A scanning lidar stands on a bracket whose top is 660 mm above the floor of a mobile robot. We need the trim that closes the gap round it, 2,000 a year. The lidar's head is 78 mm across, starts at z 691 and must see all round; the trim has to drop over it after the lidar is screwed down. The base below the head is 70 mm across at most. In front lies a housing whose top edge is at z 684.5, with a nose of 62 mm radius, 54 mm ahead of the lidar's axis. Its sides flare to 141 mm across at the rear. Behind, a lid has a cut-out 120 mm across round the same axis. To each side of the cut-out the lid's front edge runs about 11 mm behind the axis. The lid is hinged 196 mm behind the axis at z 679; it is pressed down by 1 degree to release it, then swings up. Holes for 3.5 x 13 mm screws from below lie 25 mm behind the axis and 40 mm to each side, in the 2 mm bracket.

The lidar's view limits the height, so the collar is a flat plate from z 685 to 688, 3 mm below the head. Its bore is 84 mm, which lets the 78 mm head pass with 3 mm all round. The bore opens to 88 mm at the top but keeps a 1 mm land below, so there is no sharp lower edge.

The front follows the housing's nose and its flared sides, and runs on past them in the same line to 77 mm on each side. The rear is a ring 112 mm across, 4 mm inside the lid's cut-out. The front's side tips come closer, 1 mm from the lid's edge. Pressing the lid by 1 degree brings that edge, at most 10.3 mm above the hinge, under 0.2 mm nearer, and opening takes it away, so the lid can move without rubbing.

Two posts run 25 mm down to the bracket and take the screws from below, so no screw shows. They stand 47 mm from the axis, between the bore and the outer edge. Nothing here is loaded, and black ABS moulded in one upward pull is enough.

The part in CadQuery (millimetres):

```python
"""Collar. z is the height above the floor; the lidar's axis stands at x = -205, and the robot's front is toward -x. The pod is the housing in front."""

import math
from itertools import accumulate
import cadquery as cq

WALL = 3
DRAFT = 1
RIM_Z = 688  # rim of the covers
WAIST_PLAN = [(-265, 0), (-257, 105), (-242, 170), (-212, 219), (-162, 246), (-90, 254), (10, 254), (105, 246), (182, 232), (234, 201), (259, 135), (269, 0)]
RIM_PLAN = [(-202, 0), (-196, 101), (-183, 154), (-157, 193), (-119, 213), (-62, 220), (10, 220), (100, 214), (172, 204), (216, 178), (237, 118), (244, 0)]
BOSS_D = 7
PILOT_D = 2.8
LIDAR_X = -205
LIDAR_D = 78
LIDAR_FOOT = 660
POD_ROWS = [(-192, 82, 556, 52), (-208, 61, 572, 46), (-241, 43, 584, 38), (-249, 36, 591, 34), (-262, 33, 594, 31)]  # x, half width, foot, corner radius
POD_NOSE_X = -259
POD_NOSE_R = 62
POD_TOP = 685
COLLAR_R = 56
COLLAR_POST = (-180, 40)
COLLAR_LAND = 1
LID_GAP = 2
SIDES = (-1, 1)


def peg(start, d, length, taper):
    """An upright cone that widens by taper degrees a side."""
    return cq.Solid.makeCone(d / 2, d / 2 + lean(length, taper), length, cq.Vector(*start), cq.Vector(0, 0, 1))


def lean(height, angle=DRAFT):
    return height * math.tan(math.radians(angle))


def inset(plan, by):
    """A half plan moved inward."""
    points = [cq.Vector(x, y) for x, y in [(plan[1][0], -plan[1][1]), *plan, (plan[-2][0], -plan[-2][1])]]
    moved = []
    for before, here, after in zip(points, points[1:], points[2:]):
        a, b = here - before, after - here
        way = (a.normalized() * b.Length + b.normalized() * a.Length).normalized()
        moved.append((here.x + by * way.y, here.y - by * way.x))
    return moved


def half_ring(plan, z, pattern, side=1):
    """A smooth curve through the points; curves with one pattern loft point to point."""
    steps = [0, *accumulate(math.dist(a, b) for a, b in zip(pattern, pattern[1:]))]
    return cq.Edge.makeSpline(
        [cq.Vector(x, side * y, z) for x, y in plan],
        tangents=[cq.Vector(0, side, 0), cq.Vector(0, -side, 0)],
        parameters=steps,
        scale=False,
    )


def ring(plan, z, pattern):
    return cq.Wire.assembleEdges([half_ring(plan, z, pattern, s) for s in SIDES])


def pilot(mouth, depth, d=PILOT_D):
    """The cored hole for a thread-forming screw."""
    return peg(mouth, d + 0.1, depth, -0.5)


def pod_nose():
    """The plan of all that lies behind the pod's round nose."""
    height = RIM_Z - POD_TOP
    nose = cq.Workplane("XY", origin=(POD_NOSE_X + POD_NOSE_R, 0, POD_TOP)).circle(POD_NOSE_R).extrude(height)
    rear = cq.Workplane("XY", origin=(-189, 0, POD_TOP)).rect(78, 200).extrude(height)
    return nose.union(rear)


def collar_blank():
    """The collar's outline: the pod's rim in front, a ring round the lidar behind."""
    height = RIM_Z - POD_TOP
    rim = [(x, w) for x, w, _, _ in POD_ROWS[1:]]
    flare = (POD_ROWS[0][0] - 4, POD_ROWS[0][1] - 5)
    half = [(LIDAR_X + 14, COLLAR_R - 4), (flare[0] + 2, flare[1]), flare, *rim]
    front = (
        cq.Workplane("XY", origin=(0, 0, POD_TOP))
        .polyline(half + [(x, -y) for x, y in half[::-1]])
        .close()
        .extrude(height)
        .intersect(pod_nose())
    )
    back = (
        cq.Workplane("XY", origin=(LIDAR_X, 0, POD_TOP))
        .moveTo(0, -COLLAR_R)
        .threePointArc((COLLAR_R, 0), (0, COLLAR_R))
        .close()
        .extrude(height)
    )
    return front.union(back)


def lid_body(by, foot):
    """The lid's outline as a drafted body, by inside its edge."""
    wires = [ring(inset(RIM_PLAN, WALL + LID_GAP + by + lean(z - foot)), z, WAIST_PLAN) for z in (foot, 700)]
    body = cq.Workplane(obj=cq.Solid.makeLoft(wires, True))
    return body.cut(cq.Workplane(obj=peg((LIDAR_X, 0, foot - 1), 2 * (COLLAR_R + 4 + by), 40, DRAFT)))


lidar_bore = (
    cq.Workplane("XZ", origin=(LIDAR_X, 0, 0))
    .polyline([
        (0, POD_TOP),
        ((LIDAR_D + 5.9) / 2, POD_TOP),
        ((LIDAR_D + 6) / 2, POD_TOP + COLLAR_LAND),
        ((LIDAR_D + 10) / 2, RIM_Z),
        (0, RIM_Z),
    ])
    .close()
    .revolve(360, (0, 0), (0, 1))
)

x, y = COLLAR_POST
collar = collar_blank().cut(lid_body(-LID_GAP / 2, POD_TOP - 1)).cut(lidar_bore)
for s in SIDES:  # posts down to the lidar bracket
    foot = (x, s * y, LIDAR_FOOT)
    collar = collar.union(cq.Workplane(obj=peg(foot, BOSS_D - 0.4, POD_TOP - LIDAR_FOOT, 0.5)))
    collar = collar.cut(cq.Workplane(obj=pilot(foot, POD_TOP - LIDAR_FOOT - 1)))

result = collar
```
